The rider of a warehouse truck stands on a folding platform, and this is the plate under his feet, for up to 150 kg. Distances run outward from the hinge axis. Two arms, 12.7 mm thick with outer faces 282.6 mm apart, support the plate from below out to 380 mm. They turn between fixed cheeks that are 284.6 mm apart and end 48 mm from the axis. A rubber mat, 408 mm wide, covers it from 101 to 449 mm. A gas spring's foot is held by two M6 screws at 224 mm, 36 mm either side of the middle. With the platform folded, an inductive switch 45 mm left of the middle looks for the plate's near edge from 53 mm. Yearly need: 60.

The plate spans 257 mm between the arms. A 150 kg rider in the middle gives 1,470 N × 257 / 4 = 94 N m. If 250 mm of the plate's length shares that, 4.76 mm steel sees 100 MPa. In 3 mm it would be about 250 MPa, past the yield of S235.

The standing area is 420 mm wide and runs from 95 to 455 mm, so it leaves a 6 mm rim round the mat. Toward the hinge the plate narrows to a neck of 282.6 mm, flush with the arms.

The neck ends 55 mm from the axis, so it clears the cheeks by 7 mm when the platform is down. Its edge stands 2 mm in front of the switch when the platform is folded, so no separate target is needed.

Two 6.6 mm holes take the spring's screws. It is one flat cut, welded to the arms.

The model, in OpenSCAD:

```openscad
// Platform tread.

$fn = 96;

T5 = 4.76;
T13 = 12.7;
CLEAR_6 = 6.6;
BRACKET_HALF = 155;
TREAD_HALF = 210;
TREAD_Z = [95, 455];
NECK_Z = 55;
PLATFORM_ARM_OUT = BRACKET_HALF - T13 - 1;
MAT_HOLES = [
    [for (k = [-5:5]) 36 * k],
    [for (k = [0:9]) TREAD_Z[0] + 27 + 34 * k]
];
PLATFORM_SPRING_Z = MAT_HOLES[1][3];
LUG_FOOT_SCREWS = [for (k = [4, 6]) [MAT_HOLES[0][k], 0]];

module holes(d, points, centre = [0, 0]) {
    for (p = points)
        translate(centre + p)
            circle(d = d);
}

low = TREAD_Z[0];
tip = TREAD_Z[1];
neck = PLATFORM_ARM_OUT;

linear_extrude(T5)
    difference() {
        polygon([
            [-neck, NECK_Z],
            [neck, NECK_Z],
            [neck + 20, low],
            [TREAD_HALF, low],
            [TREAD_HALF, tip],
            [-TREAD_HALF, tip],
            [-TREAD_HALF, low],
            [-neck - 20, low]
        ]);
        holes(CLEAR_6, LUG_FOOT_SCREWS, [0, PLATFORM_SPRING_Z]);
    }
```
